In a robot's hollow wrist three gears run inside one another. This is the middle one. It takes torque from a 20-tooth pinion, module 1.5, 67.5 mm off its axis, and passes up to 126 N·m to a bevel gear at its front.

Datum is the joint face with the bevel gear; lengths run rearward. The bevel gear has six M3 screws and two 4 mm pins on a 103 mm circle. The screws are evenly spaced; the pins are opposite each other, each 15° clockwise of a screw as seen from the front. It also clamps two bearings that reach back to 6 mm: one of 110 mm bore round your part, one of 96 mm outside diameter within it. The pinion's teeth span 74 to 98 mm.

The inner gear, 87 mm over its teeth, must pass through from the front. The outer gear has a 111 mm bore from 17 to 69 mm, through which your part slides from the front, and 122 mm ahead of that. Grease lubricated, up to 400°/s. Yearly need is 300.

The neighbours leave a thin ring, so teeth and tube are one piece. A joint would need room that is not there.

The centre distance gives 70 teeth, which measure 108 mm over their tips and pass the 111 mm bore. The inside is 92 mm, so the inner gear's 87 mm passes too. The tube between is 100 mm outside, a 4 mm wall. At 126 N·m it sees only about 2 MPa of shear. It is also just below the tooth roots, so the hob runs out over it.

The teeth are 22 mm wide, from 75 to 97 mm. At the front are a 110 mm seat with a 116 mm collar behind it, and a 96 mm seat inside with a 2 mm shoulder. The two pins carry the torque, 126 / 0.103 = 1,220 N each.

42CrMo4 is turned, drilled and hobbed. The teeth are induction hardened and the seats ground.

The part in FreeCAD (millimetres):

```python
"""Bend gear. z runs rearward from the apex of the bevel gears; the joint face, the brief's datum, is at z = 52."""

import math

import FreeCAD as App
import Part
from FreeCAD import Vector

AXIS = Vector(0, 0, 1)


def along(reach, angle):
    return reach * math.cos(math.radians(angle)), reach * math.sin(math.radians(angle))


PITCH = {3: 0.5}


def ring_of(pcd, count, first=0):
    return [along(pcd / 2, first + 360 * k / count) for k in range(count)]


def corners(profile):
    """The (r, z) points of a turned outline; a third number breaks that corner by a chamfer."""
    points = []
    for before, here, after in zip(profile[-1:] + profile, profile, profile[1:] + profile[:1]):
        if len(here) > 2:
            for to in (before, after):
                share = here[2] / math.dist(here[:2], to[:2])
                points.append(tuple(u + (v - u) * share for u, v in zip(here[:2], to[:2])))
        else:
            points.append(here)
    return points


def turned(profile):
    points = [Vector(r, 0, z) for r, z in corners(profile)]
    return Part.Face(Part.makePolygon(points + points[:1])).revolve(Vector(0, 0, 0), AXIS, 360)


def hole_profile(kind, d, depth):
    r = d / 2
    if kind == "tap":
        core, deep = r - PITCH[d] / 2, depth + 2 * PITCH[d]
    else:
        core, deep = r - 0.1, depth + 1
    return [(0, 0), (r, 0), (r, depth), (core, depth), (core, deep), (0, deep + core * math.tan(math.radians(20)))]


def holes(kind, d, spots, start, end):
    """Like holes at spots, from one height up to another. Kinds: tap, ream."""
    tool = turned([(r, start + z) for r, z in hole_profile(kind, d, end - start)])
    return [tool.translated(Vector(x, y, 0)) for x, y in spots]


class Spur:
    """Involute teeth, 20 degrees, between two heights; a tooth stands on +x."""

    def __init__(self, module, teeth, start, end):
        self.module = module
        self.teeth = teeth
        self.start = start
        self.end = end
        self.radius = module * teeth / 2
        self.tip = self.radius + module
        self.backlash = 0.06 * module


def half_tooth(r, pitch_r, thickness):
    """Half the angle of an involute tooth at radius r, in radians."""
    def involute(radius):
        a = math.acos(min(1, pitch_r * math.cos(math.radians(20)) / radius))
        return math.tan(a) - a

    return thickness / 2 / pitch_r + involute(pitch_r) - involute(r)


def tooth_gaps(gear):
    root = gear.radius - 1.25 * gear.module

    def flank(r, side):
        tooth = half_tooth(r, gear.radius, math.pi * gear.module / 2 - gear.backlash)
        angle = 180 / gear.teeth + side * (180 / gear.teeth - math.degrees(tooth))
        return Vector(*along(r, angle), gear.start)

    radii = (root, (root + gear.tip) / 2, gear.tip + 0.2)
    left = [flank(r, 1) for r in radii]
    right = [flank(r, -1) for r in radii]
    outline = Part.Wire([
        Part.Arc(left[0], left[1], left[2]).toShape(),
        Part.LineSegment(left[2], right[2]).toShape(),
        Part.Arc(right[2], right[1], right[0]).toShape(),
        Part.LineSegment(right[0], left[0]).toShape(),
    ])
    gap = Part.Face(outline).extrude(Vector(0, 0, gear.end - gear.start))
    return [gap.rotated(Vector(0, 0, 0), AXIS, 360 * k / gear.teeth) for k in range(gear.teeth)]


BEND_TEETH = Spur(1.5, 70, 127, 149)
RING_Z0 = 50
RING_Z1 = 58
INNER_R = 40
MIDDLE_R = 55
SECTION = 8
SHOULDER_IN, SHOULDER_OUT = 3, 6  # shoulders touch one ring only
TUBE_Z0 = RING_Z0 + 2  # each tube meets its bevel gear inside the bearing
PIN_D = 4
PIN_DEEP = 6.5
BORE_R = INNER_R + SHOULDER_OUT


def bevel_fixings(seat_r):
    spots = ring_of(2 * seat_r - 7, 6)
    pins = ring_of(2 * seat_r - 7, 2, 15)
    return holes("tap", 3, spots, TUBE_Z0, TUBE_Z0 + 9) + holes("ream", PIN_D, pins, TUBE_Z0, TUBE_Z0 + PIN_DEEP)


def journal(r):
    return [(r, TUBE_Z0, 0.3), (r, RING_Z1), (r + SHOULDER_IN, RING_Z1, 0.5)]


INNER_SEAT = [(BORE_R, RING_Z1), (INNER_R + SECTION, RING_Z1), (INNER_R + SECTION, TUBE_Z0, 0.3)]
BEND_GEAR = [*journal(MIDDLE_R), (58, 68, 1), (50, 68), (50, BEND_TEETH.start), (BEND_TEETH.tip, BEND_TEETH.start), (BEND_TEETH.tip, BEND_TEETH.end, 0.8),
             (BORE_R, BEND_TEETH.end, 0.5), *INNER_SEAT]

# the seam of the turned faces lies in a gap, so that no tooth is split
blank = turned(BEND_GEAR).rotated(Vector(0, 0, 0), AXIS, 180 / BEND_TEETH.teeth)
result = blank.cut(bevel_fixings(MIDDLE_R)).cut(tooth_gaps(BEND_TEETH))
Part.show(result)
```
